Design the arm that joins one motor of a quadcopter to its centre; one pattern must serve all four corners, 60,000 a year. Measured from the aircraft's centre, the arm is held between two plates that reach out to 65 mm, by M3 screws at 21.6, 38.9 and 58 mm. Its neighbours lie at 90 degrees on either side and meet it at the centre. The motor's axis is at 213.5 mm. Its foot has four M3 threads on a 19 mm circle, at 45 degrees to the arm, on lugs that reach 13 mm from the axis. A 7 mm washer and screw head project 2.2 mm below the foot. The rotor pulls up with 40 N. Hard landings are to be expected.

Bending at the outer clamp screw governs. There 40 N x 155.5 mm = 6,220 N mm, and a bar 14 mm wide and 6 mm thick, less its 3.2 mm hole, has a section modulus of 65 mm³. That gives 96 MPa. I choose 7075-T6, with a yield near 480 MPa, to leave strength for hard landings. The tip rises about 2.8 mm at full thrust.

The inner end is mitred at 45 degrees on both sides, so four arms butt together and square each other. From 187 to 205 mm the bar flares to a pad 23 mm wide, which covers the motor's lugs. A 9 mm hole clears the washer and screw head.

The outline and that 9 mm hole are blanked in a press. Punches for the 3.2 mm holes would be slender in 6 mm plate, so all seven are drilled in one jig before tumbling.

The model, in build123d:

```python
"""Arm."""

import math
from build123d import *

DIAGONAL = 427
REACH = DIAGONAL / 2
ARM_T = 6
M3_CLEAR = 3.2
ARM_W, PAD_W, PAD_R = 14, 23, 5
FLARE_FROM, FLARE_TO = 187, 205
ARM_ROOT, ROOT_R = 2, 3  # the mitred roots butt on each other, which sets the arms square
STACK_PITCH = 30.5  # standard 30.5 x 30.5 M3 pattern of flight controllers and transmitters
POST_PITCH = 55
BOLT_AT = 58
ARM_HOLES = [STACK_PITCH / math.sqrt(2), POST_PITCH / math.sqrt(2), BOLT_AT]
MOTOR_PCD, MOTOR_RELIEF = 19, 9  # standard 19 mm M3 motor pattern


def outline(corners):
    """A flat shape through corners (x, y, radius), anticlockwise."""
    with BuildSketch() as shape:
        Polygon(*[(x, y) for x, y, _ in corners], align=None)
        for x, y, radius in corners:
            if radius:
                fillet(shape.vertices().sort_by_distance((x, y, 0))[0], radius)
    return shape.sketch


def both_sides(half):
    """The corners of the left half, from the motor's end to the root, and their mirror image."""
    return half + [(x, -y, radius) for x, y, radius in reversed(half)]


def turned(along, across, angle):
    """Where a point lies once it is turned about the origin by that angle."""
    c, s = math.cos(math.radians(angle)), math.sin(math.radians(angle))
    return along * c - across * s, along * s + across * c


MOTOR_SCREWS = [turned(MOTOR_PCD / 2, 0, angle) for angle in (45, 135, 225, 315)]
ARM_DRILLED = [(at, 0) for at in ARM_HOLES] + [(REACH + x, y) for x, y in MOTOR_SCREWS]

half = [(REACH + PAD_W / 2, PAD_W / 2, PAD_R), (FLARE_TO, PAD_W / 2, 20), (FLARE_FROM, ARM_W / 2, 40), (ARM_W / 2, ARM_W / 2, ROOT_R), (ARM_ROOT, ARM_ROOT, ROOT_R)]
with BuildPart() as arm:
    extrude(outline(both_sides(half)), amount=ARM_T)
    with BuildSketch():
        with Locations(*ARM_DRILLED):
            Circle(M3_CLEAR / 2)
        with Locations((REACH, 0)):
            Circle(MOTOR_RELIEF / 2)  # room for the shaft's retainer
    extrude(amount=ARM_T, mode=Mode.SUBTRACT)

result = arm.part
```
